- Joins the middle of a drone's fuselage to its tail cone, and carries radio and motor-control equipment.
- All positions in mm: x aft from the nose, y starboard, z up from the ground.
- Bonded into bores of 122.8 diameter at x 798, centred at z 181.5, and 83.2 at x 1085, centred at z 187.2, each 14 deep. Each has a keyway at the top, 4.4 wide, 0.9 deep and 5.5 long from the mouth. The outside runs on smoothly from 128 to 88 diameter.
- Two 6 mm carbon longerons pass from (748, ±58, 182) to (1214, ±27, 187).
- Satellite receiver, 50 diameter × 14, level at x 845.
- Two 6.35 mm antenna jacks at x 934, y ±48.5, z 207.5, pointing outward and 15° up.
- Motor controller, 30 × 16 × 6, on a 64 × 26 heat sink, M2 screws 39 apart, at x 1018, low on the starboard side, fins outside.
- Landing: 112 N up at x 1259.
- Outdoors, −10 to 40 °C, light rain; 60 needed a year.

Bending is greatest at the front joint: 112 N × 461 mm = 52 N m. A 1.1 mm wall at that diameter has about 13,900 mm³ of section modulus, so the stress is only 3.7 MPa. Sintered PA12 is strong enough, and it forms the shelf, seats and frames together with the skin.

Both ends carry 12 mm spigots with a key, which sets the sections' rotation while the glue cures. Three frames, at x 885, 975 and 1060, hold 20 mm long collars for the longerons. Each collar has a lead-in and a slot for a long glue nozzle.

The receiver sits on a 1.2 mm shelf with its top at z 212, under the nylon roof. The antenna jacks get flat, thickened seats on the round skin. The heat sink drops into a pocket from outside, and two M2 inserts take its screws.

CAD program (CadQuery, mm):

```python
"""Rear section. Rear section: receiver shelf, antenna seats and the cruise controller's pocket."""

import math
import cadquery as cq

HULL_WALL = 1.1
FRAME = 1.5
PLAY = 0.2  # a side, in printed sockets and sleeves
HULL = [(1, 198, 4.2), (8, 196, 12), (25, 193, 23), (60, 188.5, 36.5), (120, 185.5, 50.5), (200, 184.5, 60.5), (300, 184.5, 67.5), (420, 183.5, 72.5),
        (560, 182.5, 74), (700, 182, 69.5), (830, 181.5, 62), (950, 182.5, 53.5), (1080, 187, 44.5), (1200, 191, 37.5), (1329, 192, 34.5)]
REAR_X = 798
TAIL_X = 1085
END_X = HULL[-1][0]
ANTENNA_X = 934
ANTENNA_SEAT = (48.5, 207.5)
ANTENNA_RISE = 15
SIDES = (-1, 1)


def between(rows, at):
    """The row at that station, on a smooth curve through the rows; a straight one through two."""
    k = min(max(sum(r[0] <= at for r in rows) - 1, 0), len(rows) - 2)
    a, b = rows[k], rows[k + 1]
    h = b[0] - a[0]
    t = (at - a[0]) / h

    def rate(i, j):
        spans = [(q[0] - p[0], (q[j] - p[j]) / (q[0] - p[0])) for p, q in zip(rows[max(i - 1, 0):], rows[max(i - 1, 0) + 1:i + 2])]
        (h0, s0), (h1, s1) = spans[0], spans[-1]
        return (s0 * h1 + s1 * h0) / (h0 + h1) if s0 * s1 else 0

    return (at, *((1 + 2 * t) * (1 - t) ** 2 * a[j] + t * (1 - t) ** 2 * h * rate(k, j) + t * t * (3 - 2 * t) * b[j] + t * t * (t - 1) * h * rate(k + 1, j) for j in range(1, len(a))))


def steps(a, b, count):
    return [a + (b - a) * k / (count - 1) for k in range(count)]


def block(x0, x1, y0, y1, z0, z1):
    return cq.Solid.makeBox(abs(x1 - x0), abs(y1 - y0), abs(z1 - z0), cq.Vector(min(x0, x1), min(y0, y1), min(z0, z1)))


def rod(a, b, d):
    a, b = cq.Vector(a), cq.Vector(b)
    return cq.Solid.makeCylinder(d / 2, (b - a).Length, a, b - a)


def post(d, z0, z1, x=0, y=0):
    return rod((x, y, z0), (x, y, z1), d)


def turned(*outline):
    """A solid of revolution about z from (radius, z) corners."""
    return cq.Workplane("XZ").polyline(outline).close().revolve(360, (0, 0, 0), (0, 1, 0)).val()


def bore(d, depth, lead=0.5):
    """A hole from z = 0 down, with a lead-in."""
    return turned((0, 0.5), (d / 2 + lead, 0.5), (d / 2 + lead, 0), (d / 2, -lead), (d / 2, -depth), (0, -depth))


def facing(at, way, x):
    return cq.Location(cq.Plane(cq.Vector(at), cq.Vector(x), cq.Vector(way)))


def both(*shapes):
    """Starboard features and their port images."""
    return [*shapes, *(s.mirror("XZ") for s in shapes)]


def hull_at(x, inset=0.0):
    """Height of the fuselage's centre and its radius, inset below the skin."""
    rooted = [(math.sqrt(r[0]), r[2]) for r in HULL]
    radius = lambda v: between(rooted, math.sqrt(v))[1]
    return between(HULL, x)[1], radius(x) - inset * math.hypot(1, (radius(x + 0.1) - radius(x)) / 0.1)


def hull(x0, x1, inset=0.0):
    sections = []
    for s in steps(math.sqrt(x0), math.sqrt(x1), 9):
        z, r = hull_at(s * s, inset)
        plane = cq.Plane(cq.Vector(s * s, 0, z), cq.Vector(0, 0, -1), cq.Vector(1, 0, 0))
        sections.append(cq.Workplane(plane).circle(r).val())
    return cq.Solid.makeLoft(sections)


ANTENNA_AT = [cq.Location((ANTENNA_X, 0, 0), (0, 0, 1), 90 - 90 * s) * cq.Location((0, *ANTENNA_SEAT), (1, 0, 0), ANTENNA_RISE - 90) for s in SIDES]
LAP, LAP_WALL = 12, 1.2
LONGERON, LONGERON_D = ((748, 58, 182), (1214, 27, 187)), 6
REAR_FRAMES, REAR_COLLAR = (885, 975, 1060), 20  # length of the longerons' glue seats
SINK_BASE = 2
SINK_PITCH = 39
CRUISE_SINK = (64, 26, 9)  # its fins stand in the airflow, low on the starboard side
ESC, CRUISE_ESC_X, CRUISE_ESC_ANGLE = (30, 16, 6), 1018, 45
GNSS_X, SHELF_Z = 845, 212


def insert_hole(d, length, deep=1.5):
    """For a heat-set insert from z = 0 down, with room for the screw's tip."""
    return turned((0, 0.2), (d / 2 + 0.5, 0.2), (d / 2 + 0.5, -length - deep), (0, -length - deep))


ROUND_HULL = lambda x, angle: cq.Location((x, 0, hull_at(x)[0]), (1, 0, 0), angle)  # z points outward, so many degrees to port of the top
CRUISE_ESC_AT = (ROUND_HULL(CRUISE_ESC_X, CRUISE_ESC_ANGLE)
                 * cq.Location((0, 0, SINK_BASE - hull_at(CRUISE_ESC_X)[1]), (0, 1, 0), -5.5)
                 * cq.Location((0, 0, 0), (0, 0, 1), 180))


def lap_radius(x):
    return round(hull_at(x)[1] - 2.8, 1)


def joint_at(x, way):
    return facing((x, 0, hull_at(x)[0]), (way, 0, 0), (0, 0, 1))


def spigot(x, way):
    """The lap that reaches from one section into the next, with the key that clocks it."""
    r = lap_radius(x)
    lap = turned((r - LAP_WALL, -1.5), (r + 2.2, -1.5), (r + 2.2, 0), (r, 0), (r, LAP - 0.8), (r - 0.4, LAP), (r - LAP_WALL, LAP))
    return [s.moved(joint_at(x, way)) for s in (lap, block(r - 0.5, r + 0.9, -2, 2, -1, 5))]


def slab(x0, x1):
    return block(x0, x1, -140, 140, 80, 280)


def frame(x, depth):
    z, r = hull_at(x)
    return slab(x - FRAME / 2, x + FRAME / 2).cut(rod((x - 2, 0, z), (x + 2, 0, z), 2 * (r - depth)))


def on_longeron(x):
    a, b = map(cq.Vector, LONGERON)
    return a + (b - a) * ((x - a.x) / (b.x - a.x))


def longeron_collars(*stations, long):
    """Glue seats for the longerons, each on a web to the skin."""
    seats = [(on_longeron(x - long / 2), on_longeron(x + long / 2)) for x in stations]
    return both(*(s for a, b in seats for s in (rod(a, b, LONGERON_D + 3.6), block(a.x + 0.6, b.x - 0.6, a.y, 90, a.z - 3, a.z + 3))))


def longeron_ways():
    return both(rod(on_longeron(LONGERON[0][0] - 0.2), on_longeron(END_X), LONGERON_D + 2 * PLAY))


def collar_mouths(*stations, long):
    """Each collar has a lead-in, and a slot on its inner side for a long glue nozzle, which reaches it from the hatch or the open tail."""
    way = cq.Vector(LONGERON[1]) - cq.Vector(LONGERON[0])
    return both(*(s.moved(facing(on_longeron(x + long / 2), way, (0, 0, 1)))
                  for x in stations for s in (bore(LONGERON_D + 0.2, 2, 0.8), block(-1.2, 1.2, 0, 6.5, -long / 2 - 3, 3 - long / 2))))


def sink_seat(at, sink, half):
    length = sink[0]
    return [block(-length / 2 - 1.5, length / 2 + 1.5, -half, half, -8, 1.3).moved(at), *(post(6, 0, 6, s * SINK_PITCH / 2).moved(at) for s in SIDES)]


def sink_pocket(at, sink, half):
    length = sink[0]
    return [block(-length / 2 - 0.3, length / 2 + 0.3, -half, half, -9, 0).moved(at),
            block(-ESC[0] / 2 - 0.5, ESC[0] / 2 + 0.5, -ESC[1] / 2 - 0.4, ESC[1] / 2 + 0.4, -1, 2).moved(at),
            *(insert_hole(2, 4, 1).moved(at * cq.Location((s * SINK_PITCH / 2, 0, 0), (1, 0, 0), 180)) for s in SIDES)]


half = CRUISE_SINK[1] / 2

room = hull(REAR_X - 1, TAIL_X + 1, HULL_WALL)
room = room.cut(*(frame(x, 8) for x in REAR_FRAMES)).clean()
room = room.cut(*longeron_collars(*REAR_FRAMES, long=REAR_COLLAR), block(GNSS_X - 26, GNSS_X + 26, -80, 80, SHELF_Z - 1.2, SHELF_Z)).clean()
room = room.cut(*(post(15, -4, 3).moved(at) for at in ANTENNA_AT), *sink_seat(CRUISE_ESC_AT, CRUISE_SINK, half + 1.6)).clean()

rear = hull(REAR_X, TAIL_X).cut(room).clean()
rear = rear.fuse(*spigot(REAR_X, -1), *spigot(TAIL_X, 1)).clean()
rear = rear.cut(*longeron_ways(), *collar_mouths(*REAR_FRAMES, long=REAR_COLLAR), *sink_pocket(CRUISE_ESC_AT, CRUISE_SINK, half + 0.3)).clean()
rear = rear.cut(*(s.moved(at) for at in ANTENNA_AT for s in (post(10.2, -1.5, 4), post(6.35 + 2 * PLAY, -6, 0)))).clean()  # SMA bulkhead, 6.35 thread

result = cq.Workplane(obj=rear)
```
